- A removable top cover for a low tug that drives under carts. It lies flush in the body and comes off for service.
- Opening: 998.5 × 390.5 mm; datum is its centre, x lengthwise. The ledges under it lie 3.04 mm below the body's top edge.
- Two tow-pin collars, 78 mm across, rise through it at x = ±237.
- A deep socket for a 13 mm hexagon must reach nuts below at x = ±388.
- Six guide rollers stand on it at x = 0 and ±487, y = ±187. Their M8 screws pass through into the rails below. A cart can push one sideways with about 275 N.
- M4 threads wait below at (±245, ±187), (±156, 0) and (±487, 0).
- Nothing but the rollers and collars may stand proud.
- Indoors, dusty; 200 a year.

The cover must drop in easily and finish level with the body, so I cut it from 3.04 mm S235 with 0.6 mm of gap all round: 997.3 × 389.3 mm. The collar holes have the same gap, at 79.2 mm.

Eight M4 countersunk screws hold it. Their sinks are about 2.2 mm deep, so the heads lie flush and some straight hole remains beneath them. The M8 roller screws clamp through 9 mm holes into the rails, so the rails take the side push and the sheet is only squeezed. About 3 mm of metal remains outside those holes.

The two 30 mm holes let a socket reach the nuts with the deck in place. Laser cutting makes the whole outline in one go. The eight sinks are then cut on a drill press. The edges are broken with a deburring tool, because fitters lift the sheet by them, and it is powder coated.

The model, in CadQuery:

```python
"""Deck."""

import cadquery as cq

T3 = 3.04
T5 = 4.76
CLEAR = {3: 3.4, 4: 4.5, 5: 5.5, 6: 6.6, 8: 9}  # ISO 273, medium
SINK = 2.24  # ISO 10642 head, in diameters
HALF_W = 200
IN_W = HALF_W - T5
STEP_X = 504
DECK_X, DECK_GAP = STEP_X - T5, 0.6
ROLLER_X = 487
ROLLER_Y = 187
DECK_SCREW_X, BAY_SCREW_X = 245, 156
SWIVEL_X, ACCESS_D = 388, 30
PIN_X = 237
COLLAR_D = 78


def grid(dx, dy, x=0.0, y=0.0):
    return [(x + i * dx / 2, y + j * dy / 2) for i in (-1, 1) for j in (-1, 1)]


DECK_SCREWS = [*grid(2 * DECK_SCREW_X, 2 * ROLLER_Y), *((s * x, 0) for x in (BAY_SCREW_X, ROLLER_X) for s in (-1, 1))]
ROLLERS = [(i * ROLLER_X, j * ROLLER_Y) for i in (-1, 0, 1) for j in (-1, 1)]

deck = (
    cq.Workplane("XY")
    .box(2 * (DECK_X - DECK_GAP), 2 * (IN_W - DECK_GAP), T3, centered=(True, True, False))
    .edges("|Z")
    .fillet(2)
    .faces(">Z")
    .workplane(origin=(0, 0, T3))
    .pushPoints([(-PIN_X, 0), (PIN_X, 0)])
    .hole(COLLAR_D + 2 * DECK_GAP)
    .pushPoints([(-SWIVEL_X, 0), (SWIVEL_X, 0)])
    .hole(ACCESS_D)
    .pushPoints(ROLLERS)
    .hole(CLEAR[8])
    .pushPoints(DECK_SCREWS)
    .cskHole(CLEAR[4], SINK * 4, 90)
)

result = deck
```
